- Elbow of a robot arm; holds the drives of elbow and forearm roll.
- Datum: elbow axis along y, toward the upper arm; forearm toward −x; z up.
- Elbow reducer: face y = 58, pilot 138, 16 M6 on 154 mm. Its motor: face y = −12, pilot 70, 4 M6 on 90 mm. Shared axis.
- Roll reducer: axis z = 80, face x = −184, pilot 102, 16 M5 on 117 mm. Its motor: axis z = 142, face x = −110, pilot 50, 4 M5 on 70 mm.
- Gears ahead of the roll motor run in grease; motors and leads stay dry.
- A 32 mm cable tube turns with the forearm on the roll axis; it and the elbow motor's 32 mm pinion hub run in shaft seals 32 × 45 × 7.
- Covers close the mouths at y = −80 and x = 0.
- Conduit port, 35 mm, at (−84, 64, 106).
- Two stop posts with 30 mm pilots and M24 × 1.5 studs, seated at y = 88: (x, z) = (−121, 53) and (−25, 107). Each takes 21 kN, 32 mm above its seat.
- Weight loads the shoulder. No furnace for light alloys here.
- 300 a year.

Weight at the elbow costs shoulder torque, and two drives at right angles need a closed, many-sided box. That makes it a cored sand casting in A356 with walls of about 6 mm. The foundry delivers it in temper T6, since the threads and stop sockets need the strength and the works can't treat it.

A 9 mm bulkhead runs from wall to wall behind the roll gears and keeps their grease from motors and leads. It thickens to 12 mm where the roll motor seats.

The stops give the hardest load: 21 kN at 32 mm is 670 N m at the mouth of each socket. Sockets 26 mm deep take this sideways, so the threads only hold the posts in. One lug is rooted in the bulkhead, the other in the reducer's hub and the frame of the rear mouth, so the thin wall doesn't carry them alone.

Reducer seats and motor pilots are milled with position tolerances, which keep the shared axis true and the gears at their 62 mm centres.

CAD program (build123d, mm):

```python
"""Elbow housing."""

import math
from functools import cache
from typing import NamedTuple
from build123d import *

UP, DOWN = (Align.CENTER, Align.CENTER, Align.MIN), (Align.CENTER, Align.CENTER, Align.MAX)
CUT = Mode.SUBTRACT
NEAR, FAR, REAR, FRONT, ABOVE, BELOW = (0, -1, 0), (0, 1, 0), (1, 0, 0), (-1, 0, 0), (0, 0, 1), (0, 0, -1)
PITCH = {3: 0.5, 4: 0.7, 5: 0.8, 6: 1, 8: 1.25, 10: 1.5, 12: 1.75, 16: 2}
TAP_DRILL = {3: 2.5, 4: 3.3, 5: 4.2, 6: 5, 8: 6.8, 10: 8.5, 12: 10.2, 16: 14}
SPOT_FACE = {4: 8.5, 5: 10, 6: 12, 8: 15, 10: 18, 12: 20, 16: 26}
LEAD, SEAL_LEAD = 0.5, 1  # lead-in chamfers: of any seat, and of one that an O-ring enters
DRAFT = 1.5
GASKET = 1
PLUG_M, PLUG_L = (8, 1), 8
ZERO_SLOT = (5, 3, 22)  # width, depth and run; a gauge plate enters the two slots of a joint at its zero


class Screws(NamedTuple):
    """A group of cap screws: the places where their heads bear, thread, length, the thickness that they clamp, and the pitch if it is fine."""
    places: list
    m: int
    length: float
    grip: float = 0
    fine: float = 0

    def on(self, frame):
        return self._replace(places=[frame * place for place in self.places])

    @property
    def mouths(self):
        return [place * Pos(0, 0, -self.grip) for place in self.places]

    @property
    def pitch(self):
        return self.fine or PITCH[self.m]

    @property
    def tap_drill(self):
        return self.m - self.fine if self.fine else TAP_DRILL[self.m]

    @property
    def depth(self):
        return math.ceil(self.length - self.grip + 2 * self.pitch)


class Motor(NamedTuple):
    """An AC servo: its face on z = 0, its shaft toward +z, its leads toward +x."""
    side: float
    pilot: float
    pcd: float
    m: int
    lug: float
    shaft: float
    shaft_l: float
    body: float
    brake: float
    cap: float

    @property
    def length(self):
        return self.body + self.brake + self.cap

    def screws(self, length):
        return Screws(toward(BELOW, ring(self.pcd, 4, -self.lug, 45)), self.m, length, self.lug)


class Reducer(NamedTuple):
    """A reducer: its flange from z = 0 up, its pilot below, its nose and output above."""
    od: float
    flange: float
    pilot: float
    depth: float
    nose: float
    nose_z: float
    out: float
    out_z: float
    hub: float
    bore: float = 0


class Gear(NamedTuple):
    """Its teeth are cut thinner by so many modules, for backlash; negative for a hub that takes a gear."""
    module: float
    teeth: int
    thinner: float = 0.05

    @property
    def tip(self):
        return self.module * (self.teeth + 2)


def polar(r, angle):
    return r * math.cos(math.radians(angle)), r * math.sin(math.radians(angle))


def ring(pcd, count, z, start=0):
    return [(*polar(pcd / 2, start + 360 * k / count), z) for k in range(count)]


def grid(xs, ys, zs):
    return [(x, y, z) for x in xs for y in ys for z in zs]


def toward(way, points):
    return [Plane(point, z_dir=way).location for point in points]


def frame(origin, z_dir, x_dir):
    return Plane(origin, x_dir, z_dir).location


def ports(places):
    """Grease ports, for taper plugs DIN 906 M8 x 1."""
    return Screws(places, PLUG_M[0], PLUG_L + 1, fine=PLUG_M[1])


def side(y):
    """The plane at y on which a sketch is drawn in x and z; its normal is -y."""
    return Plane.XZ.offset(-y)


ROLL_Z = 80
ELBOW_POST_PILOT = (30, 26)
ELBOW_POST_STUD = Screws([Pos(0, 0, -ELBOW_POST_PILOT[1])], 24, 16, fine=1.5)
MOTOR_750 = Motor(80, 70, 90, 6, 8, 19, 35, 88, 34, 23)
MOTOR_400 = Motor(60, 50, 70, 5, 7, 14, 30, 76, 32, 20)
MOTOR_SPIGOT = 3
J3 = Reducer(168, 24, 138, 30, 138, 36, 110, 47, 44, 20)
J4 = Reducer(130, 33, 102, 26, 102, 37, 88, 42, 56, 36)
THIN_RING_ROOM = 1.2
GROMMET_L = 10
GROMMET_LIP = (66, 2)
INPUT_SEAL, INPUT_SEAL_Z = (32, 45, 7), 7  # from the motor's face
PINION_HUB = 32
FITTING_W = 52
FITTING_T = 4
FITTING_BORE = 35
FITTING_SCREWS = Screws(toward(ABOVE, grid((-20, 20), (-20, 20), [FITTING_T])), 4, 10, FITTING_T)
ELBOW_Y, BARREL_R, BARREL_Y, ELBOW_WALL, ELBOW_MOTOR_Y = 58, 88, -80, 6, -12
NOSE_ANGLE, NOSE = 152, [(71, 44), (140, 19)]  # along the nose, half width
CAP_R = 84
CAP_SCREW_R = 72
COVER_SEAT = 8
HEAD_X, HEAD_W, HEAD_Z, HEAD_CHAMFER, HEAD_CHIN = -160, 120, 194, 20, [(-160, 10), (-46, -69)]
ROLL_X, ROLL_BOSS_R, ROLL_MOTOR_X, ROLL_WALL = -184, 65.5, -110, 12
ROLL_GEAR, ROLL_PINION = Gear(1, 80, 0.08), Gear(1, 44, 0.08)
ROLL_MOTOR_Z = ROLL_Z + ROLL_GEAR.module * (ROLL_GEAR.teeth + ROLL_PINION.teeth) / 2
ROLL_INPUT_X = -148
ROLL_GEAR_T = 12
ROLL_GEAR_RECESS = 2
ROLL_TUBE_D = 32
HATCH_Z = 93
HATCH_RIM = 13
SILL_Z = 92
SILL_L = 24
TOP_BOSS_Z = 204
TOP_BOSSES = grid((-102, -44), (-42, 42), [TOP_BOSS_Z])
SIDE_PAD, SIDE_PAD_Y, SIDE_PAD_PITCH = (-96, 117), 64, 26
CONDUIT_PORT = (-84, SIDE_PAD_Y, 106)
PORT_LIP = (42, GROMMET_LIP[1])
ELBOW_STOP_Y, STOP_ROOT_Y = 88, 33  # the top of the stops' lugs, and how far they reach into the housing
ELBOW_STOPS = [(x, ELBOW_STOP_Y, z) for x, z in (polar(132, 156.5), polar(110, 103))]  # against folding, and against falling over backward
FOLD_LUG, FOLD_RIB, FOLD_ROOT = 58, (7, -5, 110), (35, 58)  # on the bulkhead: diameter; half width and ends of its rib; diameters of its root
BACK_LUG = [(ELBOW_Y - 2, [(-55, 60), (-30, 60), (-1, 94), (-1, 143), (-55, 143)]), (ELBOW_STOP_Y, [(-54, 61), (-36, 61), (-2, 101), (-2, 134), (-54, 134)])]  # on hub and hatch frame: its foot and its top
BACK_ROOT_X, BACK_ROOT = (-58, -4), [(55, 46), (55, 156), (STOP_ROOT_Y, 122), (STOP_ROOT_Y, 111), (4, 82), (4, 46)]  # y and z of its root, which passes the roll motor and spreads over the hub
ELBOW_ZERO_PAD, PAD_D = (-96, SIDE_PAD_Y, 0), 18
ELBOW_ZERO, ROLL_BOSS_ZERO = frame((-J3.od / 2, SIDE_PAD_Y, 0), FAR, FRONT), frame((ROLL_X + 12, ROLL_BOSS_R, ROLL_Z), FAR, FRONT)
ROLL_PLUGS = ports(toward(FAR, grid([-139], [SIDE_PAD_Y], (160, 14))))  # inlet and drain of the roll gears' room
ELBOW_PLUG_AT, TIE_HOLE_AT = (82, 27, -13), (-7, -HEAD_W / 2, 119)
J3_AT = frame((0, ELBOW_Y, 0), FAR, ABOVE)
J4_AT = frame((ROLL_X, 0, ROLL_Z), FRONT, ABOVE)
NOSE_WAY = (polar(1, NOSE_ANGLE)[0], 0, polar(1, NOSE_ANGLE)[1])
MOTOR_3_AT = frame((0, ELBOW_MOTOR_Y, 0), FAR, NOSE_WAY)
MOTOR_4_AT = frame((ROLL_MOTOR_X, 0, ROLL_MOTOR_Z), FRONT, BELOW)
CAP_AT = frame((0, BARREL_Y - GASKET, 0), NEAR, NOSE_WAY)
HATCH_AT = frame((GASKET, 0, 0), REAR, FAR)
J3_CASE_SCREWS = Screws(toward(ABOVE, ring(154, 16, J3.flange, 11.25)), 6, 35, J3.flange)
J4_CASE_SCREWS = Screws(toward(ABOVE, ring(117, 16, J4.flange, 11.25)), 5, 45, J4.flange)
MOTOR_3_SCREWS, MOTOR_4_SCREWS = MOTOR_750.screws(20), MOTOR_400.screws(16)
CAP_SCREWS = Screws(toward(ABOVE, ring(2 * CAP_SCREW_R, 4, COVER_SEAT)[1:]), 6, 20, COVER_SEAT + GASKET)
HATCH_SCREWS = Screws(toward(ABOVE, grid((-53, 53), (104, 170), [COVER_SEAT])), 5, 16, COVER_SEAT + GASKET)
TOP_HOLES = Screws(toward(ABOVE, TOP_BOSSES), 6, 7)
SIDE_HOLES = Screws(toward(NEAR, grid((SIDE_PAD[0] - SIDE_PAD_PITCH / 2, SIDE_PAD[0] + SIDE_PAD_PITCH / 2), [-SIDE_PAD_Y], [SIDE_PAD[1]])), 6, 6)
TIE_HOLE = Screws(toward(NEAR, [TIE_HOLE_AT]), 5, 5)  # for a clip on the tool's hoses
PORT_AT = frame(CONDUIT_PORT, FAR, REAR)


def outline(points, plane=Plane.XY, r=0):
    with BuildSketch(plane) as sketch:
        Polygon(*points, align=None)
        if r:
            fillet(sketch.vertices(), r)
    return sketch.sketch


def turn(points, at=Location(), mode=Mode.ADD):
    """Revolves (radius, z) points about the z axis of a frame."""
    revolve(outline(points, Plane(at * Plane.XZ.location)), Axis(at.position, Plane(at).z_dir), mode=mode)


def drill(places, d, depth):
    with Locations(*places):
        Cylinder(d / 2, depth, align=DOWN, mode=CUT)


def seat(place, d, depth, lead=LEAD):
    """A bored seat with its lead-in."""
    turn([(0, 1), (d / 2 + lead, 1), (d / 2 + lead, 0), (d / 2, -lead), (d / 2, -depth), (0, -depth)], place, CUT)


def sink(screws, height):
    with Locations(*screws.places):
        Cylinder(SPOT_FACE[screws.m] / 2, height, align=UP, mode=CUT)


def tap(screws, through=0):
    drill(screws.mouths, screws.m, through or screws.depth)
    if not through:
        drill(screws.mouths, screws.tap_drill, screws.depth + 2 * screws.pitch)


def boss(places, d, height, draft=3):
    """Cast bosses that end at the places and widen toward their roots."""
    with Locations(*places):
        Cone(d / 2 + height * math.tan(math.radians(draft)), d / 2, height, align=DOWN)


def zero_slot(place):
    """Its round end lies at the place, and it runs out along x."""
    width, depth, run = ZERO_SLOT
    with BuildSketch(Plane(place).offset(-depth)) as slot:
        SlotCenterPoint((run / 2, 0), (run, 0), width)
    extrude(slot.sketch, 2 * depth, mode=CUT)


def motor_seat(motor, at, wall):
    """Pilot recess, seal seat and passage for the input pinion, from the motor's face."""
    face = at * Rot(180, 0, 0)
    seat(face, motor.pilot, MOTOR_SPIGOT + 1)
    seat(face * Pos(0, 0, -MOTOR_SPIGOT - 1), INPUT_SEAL[1], INPUT_SEAL_Z + INPUT_SEAL[2] - MOTOR_SPIGOT - 1)
    drill([face], PINION_HUB + 6, wall)


def facets(r, nose, plane, corner=14):
    """The section of the elbow's barrel and cap: ten corners of a twelve-sided figure, and the nose that hides the motor's leads on +x."""
    (root, wide), (tip, narrow) = nose
    points = [polar(r, a) for a in range(45, 316, 30)] + [(root, -wide), (tip, -narrow), (tip, narrow), (root, wide)]
    with BuildSketch(plane) as sketch:
        Polygon(*points, align=None)
        fillet([v for v in sketch.vertices() if v.X < root - 0.1], corner)
        fillet([v for v in sketch.vertices() if abs(v.X - root) < 0.1], corner / 2)
        fillet([v for v in sketch.vertices() if v.X > tip - 0.1], narrow * 0.9)
    return sketch.sketch


def cap_section(inset, plane):
    return facets(CAP_R - inset * 1.03, [(NOSE[0][0] - inset * 0.7, NOSE[0][1] - inset * 0.8), (NOSE[1][0] - inset, NOSE[1][1] - inset * 0.7)], plane)


def head_section(inset, z0, plane, side_inset=0):
    """The box on top of the elbow across x, with its bevelled upper edges."""
    w, top, c = HEAD_W / 2 - inset - side_inset, HEAD_Z - inset, HEAD_CHAMFER - 0.6 * inset - side_inset
    return outline([(-w, z0), (w, z0), (w, top - c), (w - c, top), (c - w, top), (-w, top - c)], plane, 5)


def head(inset, rear):
    with BuildPart() as part:
        (x0, z0), (x1, z1) = HEAD_CHIN
        for way in (NEAR, FAR):
            loft([outline([(x0 + d, z0 + 0.5 * d), (x1, z1 + 1.2 * d), (rear, z1 + 1.2 * d), (rear, HEAD_Z - d), (x0 + d + 8, HEAD_Z - d), (x0 + d, HEAD_Z - d - 8)], side(y))
                  for d, y in ((inset, 0), (inset + 1.2, way[1] * HEAD_W / 2))])
        extrude(head_section(inset - 0.01, -HEAD_Z, Plane.YZ.offset(2 * HEAD_X)), -3 * HEAD_X, dir=REAR, mode=Mode.INTERSECT)
    return part.part


def barrel_plane(y):
    return Plane((0, y, 0), NOSE_WAY, NEAR)


ROLL_SEAL_AT = frame((ROLL_MOTOR_X - ROLL_WALL, 0, ROLL_Z), FRONT, ABOVE)
ELBOW_PLUG = ports([frame(ELBOW_PLUG_AT, REAR, FAR)])
ELBOW_SOCKETS = toward(FAR, ELBOW_STOPS)
ELBOW_STUDS = ELBOW_POST_STUD._replace(places=[at * ELBOW_POST_STUD.places[0] for at in ELBOW_SOCKETS])


def block(x0, x1, z0, z1, y, r):
    return outline([(x0, z0), (x1, z0), (x1, z1), (x0, z1)], side(y), r)


def roll_pad():
    """The face that the roll motor seats on."""
    with BuildSketch(Plane(MOTOR_4_AT)) as sketch:
        RectangleRounded(MOTOR_400.side + 2, MOTOR_400.side + 2, 5)
    return sketch.sketch


def back_lug():
    with BuildPart() as part:
        loft([outline(points, side(y), 8) for y, points in BACK_LUG])
    return part.part


def stop_roots():
    """The stops' lugs go on inside the wall: one into the bulkhead, the other into the hub and the hatch's frame."""
    (x, _, z), (x0, x1), deep = ELBOW_STOPS[0], BACK_ROOT_X, HEAD_W / 2 - ELBOW_WALL + 1 - STOP_ROOT_Y
    with BuildPart() as part:
        with Locations(*toward(FAR, [(x, STOP_ROOT_Y, z)])):
            Cone(FOLD_ROOT[0] / 2, FOLD_ROOT[1] / 2, deep, align=UP)
        with Locations(J4_AT * ROLL_GEAR_ON_J4 * Pos(0, 0, ROLL_GEAR_T + 3)):  # room for the roll gear
            Cylinder(ROLL_GEAR.tip / 2 + 3, ROLL_GEAR_T, align=DOWN, mode=CUT)
        extrude(outline(BACK_ROOT, Plane.YZ.offset(x1)), x1 - x0, dir=FRONT)
    return part.part


@cache
def elbow_form():
    with BuildPart() as part:
        add(head(0, 0))
        loft([cap_section(-4, barrel_plane(0)), cap_section(-0.3, barrel_plane(BARREL_Y))])
        loft([cap_section(-4, barrel_plane(0)), cap_section(-2.6, barrel_plane(ELBOW_Y))])
        turn([(0, 0), (ROLL_BOSS_R, 0), (ROLL_BOSS_R, -24), (HEAD_W / 2 - 3, -40), (0, -40)], J4_AT)
        loft([outline([(-1, SILL_Z - 14), (SILL_L + d, SILL_Z - 14), (d, SILL_Z), (-1, SILL_Z)], side(y)) for y, d in ((-ELBOW_Y, 2.5), (0, 5), (ELBOW_Y, 2.5))], ruled=True)
        (x, _, z), (w, low, high) = ELBOW_STOPS[0], FOLD_RIB
        boss(ELBOW_SOCKETS[:1], FOLD_LUG, ELBOW_STOP_Y - ELBOW_Y + 3, DRAFT)
        loft([block(x - w, x + w, low, high, ELBOW_Y - 2, 3), block(x - w + 1, x + w - 1, z - FOLD_LUG / 3, z + FOLD_LUG / 3, ELBOW_STOP_Y - 2, 3)])
        add(back_lug())
        with Locations(J3_AT):  # the reducer's flange seats here
            Cylinder(J3.od / 2 + 2, ELBOW_STOP_Y, align=UP, mode=CUT)
        for x, y, z in TOP_BOSSES[1::2]:  # each pair of bosses is joined by a rib
            with BuildSketch(Plane.XY.offset(z)):
                with BuildLine():
                    for way in (1, -1):
                        ThreePointArc((x - 8 * way, y * way), (x, (y + 8) * way), (x + 8 * way, y * way))
                        ThreePointArc((x + 8 * way, y * way), (x + 9 * way, 0), (x + 8 * way, -y * way))
                make_face()
        extrude(amount=24, dir=BELOW)
        fillet(part.edges(Select.NEW), 2)
        with BuildSketch(side(-SIDE_PAD_Y)):
            with Locations(SIDE_PAD):
                SlotCenterToCenter(SIDE_PAD_PITCH, 18)
        extrude(amount=-8)
        fillet(part.edges(Select.NEW), 3)
        boss(ROLL_PLUGS.places + toward(FAR, [ELBOW_ZERO_PAD]), PAD_D, 8)
        extrude(outline([(x, y) for x, y, _ in ring(FITTING_W * 1.47, 4, 0, 45)], Plane(PORT_AT), 8), 8, dir=NEAR)
    return part.part


@cache
def elbow_cores():
    inside = HEAD_W / 2 - ELBOW_WALL
    with BuildPart() as main:
        add(head(ELBOW_WALL, -HATCH_RIM - 4))
        extrude(head_section(ELBOW_WALL, HATCH_Z + 5, Plane.YZ, HATCH_RIM - ELBOW_WALL), 30, dir=FRONT)
        extrude(roll_pad(), 6, mode=CUT)
        with Locations(MOTOR_3_AT):  # hub round the reducer
            Cylinder(BARREL_R - 3, 100, align=UP, mode=CUT)
        extrude(cap_section(ELBOW_WALL - 1, barrel_plane(BARREL_Y)), -BARREL_Y - inside + 4, dir=FAR)
        with Locations(MOTOR_3_AT):
            Cylinder(BARREL_R - 12, ELBOW_MOTOR_Y - BARREL_Y - 10, align=DOWN)
        with Locations((ROLL_MOTOR_X - 3, 0, 0)):  # the bulkhead runs from wall to wall and into the nose, and keeps the roll gears' grease from the motors
            Box(200, 200, 500, align=(Align.MAX, Align.CENTER, Align.CENTER), mode=CUT)
        with Locations(*CAP_SCREWS.on(CAP_AT).mouths):
            Cylinder(10, 26, align=DOWN, mode=CUT)
        with Locations(*SIDE_HOLES.places):
            Cone(9, 12, 20, align=DOWN, mode=CUT)
        add(stop_roots(), mode=CUT)
    with BuildPart() as gears:
        add(head(ELBOW_WALL, 0))
        with Locations((ROLL_MOTOR_X - ROLL_WALL, 0, 0)):
            Box(200, 200, 500, align=(Align.MIN, Align.CENTER, Align.CENTER), mode=CUT)
        with Locations(J4_AT):
            Cylinder(J4.pilot / 2 - 4, 34, align=DOWN)
        add(stop_roots(), mode=CUT)
    with BuildPart() as hub:
        turn([(0, 0), (J3.pilot / 2 - 3, 0), (J3.pilot / 2 - 4, -29), (J3.pilot / 2 - 6, -29), (J3.pilot / 2 - 8, -48), (0, -50)], J3_AT)
    return main.part, gears.part, hub.part


ROLL_GEAR_ON_J4 = frame((0, 0, ROLL_X - ROLL_INPUT_X + ROLL_GEAR_RECESS), BELOW, REAR) * Rot(0, 0, 180 / ROLL_GEAR.teeth)

with BuildPart() as part:
    add(elbow_form())
    add(elbow_cores(), mode=CUT)
    seat(J3_AT, J3.pilot, J3.depth + 2, SEAL_LEAD)
    tap(J3_CASE_SCREWS.on(J3_AT))
    motor_seat(MOTOR_750, MOTOR_3_AT, 26)
    tap(MOTOR_3_SCREWS.on(MOTOR_3_AT))
    tap(CAP_SCREWS.on(CAP_AT))
    seat(J4_AT, J4.pilot, J4.depth + 1, SEAL_LEAD)
    tap(J4_CASE_SCREWS.on(J4_AT))
    seat(ROLL_SEAL_AT, INPUT_SEAL[1], INPUT_SEAL[2])
    drill([ROLL_SEAL_AT], ROLL_TUBE_D + 4, ROLL_WALL)
    drill([MOTOR_4_AT * Rot(180, 0, 0)], MOTOR_400.pilot, ROLL_WALL)
    drill([MOTOR_4_AT * Rot(180, 0, 0)], MOTOR_400.pilot + 4, THIN_RING_ROOM)
    tap(MOTOR_4_SCREWS.on(MOTOR_4_AT), ROLL_WALL)
    tap(HATCH_SCREWS.on(HATCH_AT))
    tap(TOP_HOLES)
    tap(SIDE_HOLES)
    tap(TIE_HOLE)
    for at in ELBOW_SOCKETS:
        seat(at, *ELBOW_POST_PILOT)
    tap(ELBOW_STUDS)
    tap(ROLL_PLUGS, 11)
    zero_slot(ELBOW_ZERO)
    zero_slot(ROLL_BOSS_ZERO)
    drill([PORT_AT], *PORT_LIP)
    seat(PORT_AT * Pos(0, 0, -PORT_LIP[1]), FITTING_BORE, GROMMET_L)
    tap(FITTING_SCREWS.on(PORT_AT), 11)
    sink(ELBOW_PLUG, 6)
    tap(ELBOW_PLUG)
    drill(ELBOW_PLUG.places, ELBOW_PLUG.tap_drill, 26)

result = part.part
```
